600 gripper jaws a year, each carrying a finger that grips with 5.2 kN 32 mm above its face; with 200 mm fingers the jaw tilts against its roof with up to 13 kN. Datum: finger-face centre, on the sliding floor, x outward. The guide is 54 wide and 46 high with R4 under a 6 mm roof; the finger face must stand at z = 53 in a window 71 x 34, bowed R25 inside, which reaches from x = −41.75 to 29.25 when open and shifts 12.5 outward when closed, and grit must never find it uncovered. A wedge hook, 32 wide on a 16 neck, drives the jaw between faces that cross z = 0 at x = −33.3 and −24.6 and lean 25° inward as they rise. Fingers use M12 screws at x = ±13.5 in 16 mm locating sleeves; grease arrives at x = −30, z = 36 with the jaws open; purge air enters the guide at z = 13 and must pass both jaws; a sensing nut, 22 x 12, hangs below at x = 8.5, with its top at z = 9 and its M4 screw at x = 3.5.

The jaw is slide, lever and shield at once, so it is one block: O1, milled soft, hardened to 56 HRC, ground and hard chromed. It is 53.92 wide and 45.92 high for 0.08 mm of play before plating.

Its top runs from x = −59.5 to 49.5. That laps the window by 7.75 mm or more at its ends, before the edge rounding, and gives a long base against tilting. With the jaws open, 3 mm of land is left between the window and the T-slot's mouth. The top falls 0.03 over the last 20 mm each way, so a tilted jaw doesn't bear on an edge, and 4.2 mm bevels clear the guide's R4.

The T-slot is 33.5 wide with R0.5 in its corners, which the hook's edges miss. The pad is 45 x 32. Its sleeve seats leave only 1 mm of wall at the pad's ends, so the sleeves slip in and aren't pressed. The cross drilling feeds grease to closed grooves in the top and underside, and to the hook.

The part in FreeCAD (millimetres):

```python
"""Jaw."""

import math
import FreeCAD as App
import Part
from FreeCAD import Vector

CASE_H = 52
EDGE = 0.5  # broken edges and lead-ins
THREADS = {"M4": (4, 0.7, 3.3), "M5": (5, 0.8, 4.2), "M6": (6, 1, 5), "M8": (8, 1.25, 6.8), "M10": (10, 1.5, 8.5), "M12": (12, 1.75, 10.2), "G1/4": (13.16, 1.337, 11.8)}
RUN_OUT = 3  # pitches of drilled hole under a blind thread
THREAD_LEAD = 0.3
RAMP = 25
SIN, COS, TAN = (f(math.radians(RAMP)) for f in (math.sin, math.cos, math.tan))
PURGE_Z = 13
ROOF = 6
GUIDE_L = 256
GUIDE_W = 54
GUIDE_H = CASE_H - ROOF
ROOF_R = 4
GUIDE_PLAY = 0.08  # the jaws are ground to suit their case, and run with half of it after anodising and plating
JAW_W, JAW_H = GUIDE_W - GUIDE_PLAY, GUIDE_H - GUIDE_PLAY
PAD_L = 45
PAD_W = 32
PAD_R = 3
PAD_PROUD = 1
PAD_H = CASE_H + PAD_PROUD
BOW_R = 25  # the inner ends of pads and windows
FINGER_PITCH = 27
SLEEVE_SEAT = 16
SLEEVE_IN = 6.5
SLEEVE_EDGE = 0.3
FINGER_THREAD = 26
FINGER_HOLES = [(-FINGER_PITCH / 2, 0), (FINGER_PITCH / 2, 0)]
JAW_NOSE, JAW_TAIL, NOSE_TRIM = 62.5, 49.5, 3  # from the pad's centre
JAW_EDGE, JAW_ROUND, TAIL_R = 1, 2, 5  # the edges that lead as it slides are rounded or eased
JAW_BEVEL = ROOF_R + 0.2  # the top's long edges clear the roof's radius
CROWN, CROWN_L = 0.03, 20  # the top falls away toward nose and tail, so that a tilted jaw bears on a length and not on an edge
CHIN, CHIN_ANGLE = 0.8, 20  # the lead-in where the ramp meets the underside
VENT_W, VENT_DEPTH = 5, 1.5  # these grooves join the rooms before and behind both jaws, for breathing and purge air
GREASE_X, GREASE_Y, GREASE_Z, GREASE_MAIN, GREASE_FEED = -30, 20, 36, 4, 3  # from the pad's centre
GREASE_W, GREASE_DEPTH, GREASE_NOSE, GREASE_TAIL = 2, 1, -54, 42
GREASE_FEEDS = [(GREASE_X, -GREASE_Y), (GREASE_X, GREASE_Y)]
LIP = 7
HOOK = 8
SLOT_W, SLOT_R, SLOT_NECK, MOUTH = 33.5, 0.5, 19, 0.8  # the hooks' edges clear the slot's radii, and the neck their unground roots
MOUTH_R = SLOT_R + 0.1  # the chamfers at its mouths follow those radii
NUT_X = 8.5
NUT_L = 22
NUT_W = 12
NUT_SEAT, NUT_SEAT_R, NUT_PLAY, NUT_SCREW_X, NUT_THREAD = 9, 3.5, 0.1, -5, 10
UP, DOWN = Vector(0, 0, 1), Vector(0, 0, -1)


def hole(shape, place, direction, d, depth, lead):
    """A hole with its lead-in, from a place into the material."""
    shape = shape.cut(Part.makeCylinder(d / 2, depth, place, direction))
    if lead:
        shape = shape.cut(Part.makeCone(d / 2 + lead, d / 2, lead, place, direction))
    return shape


def drill_depth(thread, depth):
    return depth + math.ceil(RUN_OUT * THREADS[thread][1])


def tapped(shape, place, direction, thread, depth):
    """A tapped hole, with its tap drill running on."""
    major, _, core = THREADS[thread]
    shape = hole(shape, place, direction, major, depth, THREAD_LEAD)
    return hole(shape, place, direction, core, drill_depth(thread, depth), 0)


def rounded(length, width, radius, centre):
    """The outline of a rectangle with round corners, parallel to XY."""
    a, b = length / 2 - radius, width / 2 - radius
    arcs = [
        Part.makeCircle(radius, centre + Vector(x, y, 0), UP, start, start + 90)
        for x, y, start in ((a, b, 0), (-a, b, 90), (-a, -b, 180), (a, -b, 270))
    ]
    edges = []
    for i, arc in enumerate(arcs):
        edges.append(arc)
        p, q = arc.Vertexes[-1].Point, arcs[(i + 1) % 4].Vertexes[0].Point
        if p.distanceToPoint(q) > 1e-6:
            edges.append(Part.makeLine(p, q))
    return Part.Wire(edges)


def rounded_block(length, width, radius, height, centre):
    return Part.Face(rounded(length, width, radius, centre)).extrude(Vector(0, 0, height))


def bowed(length, width, radius, z, height):
    x, y = length / 2, width / 2
    bow_x = BOW_R - x - math.sqrt(BOW_R**2 - y**2)
    sides = Part.makePolygon([Vector(bow_x, -y, z), Vector(x, -y, z), Vector(x, y, z), Vector(bow_x, y, z)])
    bow = Part.Arc(Vector(bow_x, y, z), Vector(-x, 0, z), Vector(bow_x, -y, z)).toShape()
    block = Part.Face(Part.Wire(sides.Edges + [bow])).extrude(Vector(0, 0, height))
    return block.makeFillet(radius, [e for e in block.Edges if e.BoundBox.ZLength > height / 2])


def jaw_ramp_x(depth, z):
    """Where a face lies in the jaw, at height z, that is depth further out than its ramp."""
    return depth / COS + (JAW_H - z) * TAN - JAW_NOSE


nose = NOSE_TRIM - JAW_NOSE

# sliding block
chin = jaw_ramp_x(0, CHIN)
top = [(JAW_TAIL, JAW_H - CROWN), (JAW_TAIL - CROWN_L, JAW_H), (nose + CROWN_L, JAW_H), (nose, JAW_H - CROWN)]
points = [(chin, CHIN), (chin + CHIN / math.tan(math.radians(CHIN_ANGLE)), 0), (JAW_TAIL, 0), *top, (nose, JAW_H - NOSE_TRIM / TAN)]
outline = Part.makePolygon([Vector(x, -JAW_W, z) for x, z in points + points[:1]])
side = Part.Face(outline).extrude(Vector(0, 2 * JAW_W, 0))
ends = []
for e in side.Edges:
    c = e.CenterOfMass
    if abs(c.y) < 1e-3 and (c.x > JAW_TAIL - 1e-3 or (c.x < nose + 1e-3 and c.z > JAW_H - 1)):
        ends.append(e)
side = side.makeFillet(JAW_ROUND, ends)

half = JAW_W / 2
points = [
    (-half + JAW_EDGE, 0),
    (half - JAW_EDGE, 0),
    (half, JAW_EDGE),
    (half, JAW_H - JAW_BEVEL),
    (half - JAW_BEVEL, JAW_H),
    (-half + JAW_BEVEL, JAW_H),
    (-half, JAW_H - JAW_BEVEL),
    (-half, JAW_EDGE),
]
outline = Part.makePolygon([Vector(-JAW_NOSE, y, z) for y, z in points + points[:1]])
section = Part.Face(outline).extrude(Vector(2 * JAW_NOSE, 0, 0))
plan = rounded_block(GUIDE_L / 2, JAW_W, TAIL_R, JAW_H, Vector(JAW_TAIL - GUIDE_L / 4, 0, 0))
jaw = side.common(section).common(plan).removeSplitter()

for y in (-JAW_W / 2, JAW_W / 2):
    jaw = jaw.cut(Part.makeBox(2 * JAW_NOSE, 2 * VENT_DEPTH, VENT_W, Vector(-JAW_NOSE, y - VENT_DEPTH, PURGE_Z - VENT_W / 2)))

# finger pad
pad = bowed(PAD_L, PAD_W, PAD_R, JAW_H, PAD_H - JAW_H)
jaw = jaw.fuse(pad).removeSplitter()
for x, y in FINGER_HOLES:
    place = Vector(x, y, PAD_H)
    jaw = hole(jaw, place, DOWN, SLEEVE_SEAT, SLEEVE_IN, SLEEVE_EDGE)
    jaw = tapped(jaw, place, DOWN, "M12", FINGER_THREAD)

# sloping T-slot for the wedge, chamfered at both mouths
for face, inside in ((0, MOUTH), (JAW_H, JAW_H - MOUTH)):
    x = jaw_ramp_x(LIP + HOOK / 2, inside)
    wires = [
        rounded(HOOK / COS + grow, SLOT_W + grow, MOUTH_R + grow / 2, Vector(x, 0, z))
        for z, grow in ((face, 2 * MOUTH), (inside, 0))
    ]
    jaw = jaw.cut(Part.makeLoft(wires, True))

neck = Part.makeBox(SLOT_NECK, 2 * LIP, 4 * JAW_H, Vector(-SLOT_NECK / 2, -LIP, -2 * JAW_H))
hook = rounded_block(SLOT_W, HOOK, SLOT_R, 4 * JAW_H, Vector(0, LIP + HOOK / 2, -2 * JAW_H))
slot = neck.fuse(hook).removeSplitter()
# square to the slope: x runs across the jaw, y into the jaw, z down the ramp
ramp = App.Placement(Vector(-JAW_NOSE, 0, JAW_H), App.Rotation(Vector(0, 1, 0), Vector(COS, 0, SIN), Vector(SIN, 0, -COS)))
jaw = jaw.cut(slot.transformed(ramp.toMatrix()))

# grease grooves along the top and the underside, and across under the tail
for _, y in GREASE_FEEDS:
    centre = Vector((GREASE_NOSE + GREASE_TAIL) / 2, y, JAW_H - GREASE_DEPTH)
    jaw = jaw.cut(rounded_block(GREASE_TAIL - GREASE_NOSE + GREASE_W, GREASE_W, GREASE_W / 2, GREASE_DEPTH, centre))
# the underside's groove is a U, whose ends lie within the drillings
groove = rounded_block(
    GREASE_TAIL - GREASE_X + GREASE_W, 2 * GREASE_Y + GREASE_W, GREASE_W / 2, GREASE_DEPTH, Vector((GREASE_X + GREASE_TAIL) / 2, 0, 0)
)
island = Part.makeBox(
    GREASE_TAIL - GREASE_X + GREASE_W / 2,
    2 * GREASE_Y - GREASE_W,
    3 * GREASE_DEPTH,
    Vector(GREASE_X - GREASE_W, -GREASE_Y + GREASE_W / 2, -GREASE_DEPTH),
)
jaw = jaw.cut(groove.cut(island))

# grease drillings: across, to those grooves, and to the T-slot's floor behind the hook
jaw = jaw.cut(Part.makeCylinder(GREASE_MAIN / 2, JAW_W, Vector(GREASE_X, -JAW_W / 2, GREASE_Z), Vector(0, 1, 0)))
for x, y in GREASE_FEEDS:
    jaw = hole(jaw, Vector(x, y, JAW_H), DOWN, GREASE_FEED, JAW_H, 0)
jaw = hole(jaw, Vector(GREASE_X, 0, GREASE_Z), Vector(-COS, 0, -SIN), GREASE_FEED, LIP + HOOK, 0)

# seat for the sensing nut
jaw = jaw.cut(rounded_block(NUT_L + NUT_PLAY, NUT_W + NUT_PLAY, NUT_SEAT_R, NUT_SEAT, Vector(NUT_X, 0, 0)))
rim = []
for e in jaw.Edges:
    c = e.CenterOfMass
    if abs(c.z) < 1e-3 and abs(c.x - NUT_X) < NUT_L / 2 + 1 and abs(c.y) < NUT_W / 2 + 1:
        rim.append(e)
jaw = jaw.makeChamfer(EDGE, rim)
jaw = tapped(jaw, Vector(NUT_X + NUT_SCREW_X, 0, NUT_SEAT), UP, "M4", NUT_THREAD)

result = jaw.removeSplitter()
Part.show(result)
```
